Every tool on this welding robot is bolted to the part asked for here, which sits on the last reducer's output. Its outer face must follow ISO 9409-1-50-4-M6: 63 mm diameter, four M6 on a 50 mm circle, a 6 mm dowel hole on the same circle midway between two of them, and a 31.5 mm recess, here 6.5 mm deep. On the robot's side the output is a 54 mm pilot with twelve M3 threads, 30° apart on a 40 mm circle, one of them in line with the dowel. A 24 mm sleeve stands 1 mm out of its middle and spins. Round the pilot, 3 mm behind its face, lies the reducer's case, 64 mm across, which stands still. The joint's zero is set with a bar that has two 4 mm pins: one goes into the wrist, the other into this part's rim, opposite the dowel and 5 mm in front of the output's face. The drives can twist the joint with 54 N·m and tilt it with 157 N·m, the latter by the forearm's roll drive when the wrist is bent square. Tools are changed often, near spatter; ten flanges a year.

The standard fixes the outer face, so the work lies in fastening the part through it. The screws have to go in from the tool side, with their heads under the face. At 10 mm thickness the M3 heads sit in 4 mm counterbores, 1 mm below the surface.

Only eight of the twelve threads are used. The one in line with the dowel would lie 5 mm from it and cut into its hole, and its three counterparts are left out for symmetry. Tilting with 157 N·m puts up to about 2 kN on the most loaded screw. The screws must therefore be class 12.9, tightened to 2 N·m: each then clamps with about 3.3 kN, and at a friction of 0.15 the eight hold 79 N·m against the 54 N·m of twist.

A 2 mm deep recess at the back centres the flange on the 54 mm pilot; its rim stays 1 mm clear of the still case. A 26 mm bore clears the spinning sleeve.

C45 suits M6 threads that are used often, and walls of under 2 mm between holes. The M6 holes run through to the output, 10 mm below the face, and a longer screw would push the flange off its M3 screws. The rim is therefore laser-marked "M6 max. 9 mm deep", in 3 mm letters on the dowel's side, away from the gauge's hole; a screw of that reach stops 1 mm short of the output. It is turned from both ends. A 4 mm hole in the rim takes a gauge for the axis's zero.

The part in CadQuery (millimetres):

```python
"""Tool flange."""

import math
import cadquery as cq

CLEAR = {3: 3.4}
SINK = {3: 6}
LEAD = 0.5  # lead-in chamfer
WRIST_GAUGE = 4


def ring(pcd, count, start=0):
    """Spots evenly round a circle."""
    return around(pcd, [start + 360 * k / count for k in range(count)])


def around(pcd, angles):
    return [(pcd / 2 * math.cos(math.radians(a)), pcd / 2 * math.sin(math.radians(a))) for a in angles]


OUTPUT = 54  # diameter of the reducer's output
OUTPUT_PILOT = 2  # depth of the recess that centres a piece on an output
FLANGE_GAUGE_Z = 5

# ISO 9409-1-50-4-M6
D, T = 63, 10
RECESS_D, RECESS_DEPTH = 31.5, 6.5
RECESS_LEAD = 0.3
BORE = 26
BOLTS = ring(50, 4, 45)
DOWEL = around(50, (90,))
SCREWS = around(40, (30, 60, 120, 150, 210, 240, 300, 330))

profile = [
    (OUTPUT / 2, -OUTPUT_PILOT),
    (D / 2 - LEAD, -OUTPUT_PILOT),
    (D / 2, -OUTPUT_PILOT + LEAD),
    (D / 2, T - LEAD),
    (D / 2 - LEAD, T),
    (RECESS_D / 2 + RECESS_LEAD, T),
    (RECESS_D / 2, T - RECESS_LEAD),
    (RECESS_D / 2, T - RECESS_DEPTH),
    (BORE / 2, T - RECESS_DEPTH),
    (BORE / 2, 0),
    (OUTPUT / 2, 0),
]
flange = cq.Workplane("XZ").polyline(profile).close().revolve(360, (0, 0, 0), (0, 1, 0))

top = cq.Workplane("XY", origin=(0, 0, T))
flange = (
    flange.copyWorkplane(top)
    .pushPoints(SCREWS)
    .cboreHole(CLEAR[3], SINK[3], 4, T)
    # open to the reducer's output, so the rim is laser-marked "M6 max. 9 mm deep"
    .copyWorkplane(top)
    .pushPoints(BOLTS + DOWEL)
    .hole(6, T + OUTPUT_PILOT)
)

gauge_hole = cq.Workplane("XZ", origin=(0, -D / 2, FLANGE_GAUGE_Z)).circle(WRIST_GAUGE / 2).extrude(-5)
flange = flange.cut(gauge_hole)

result = flange
```
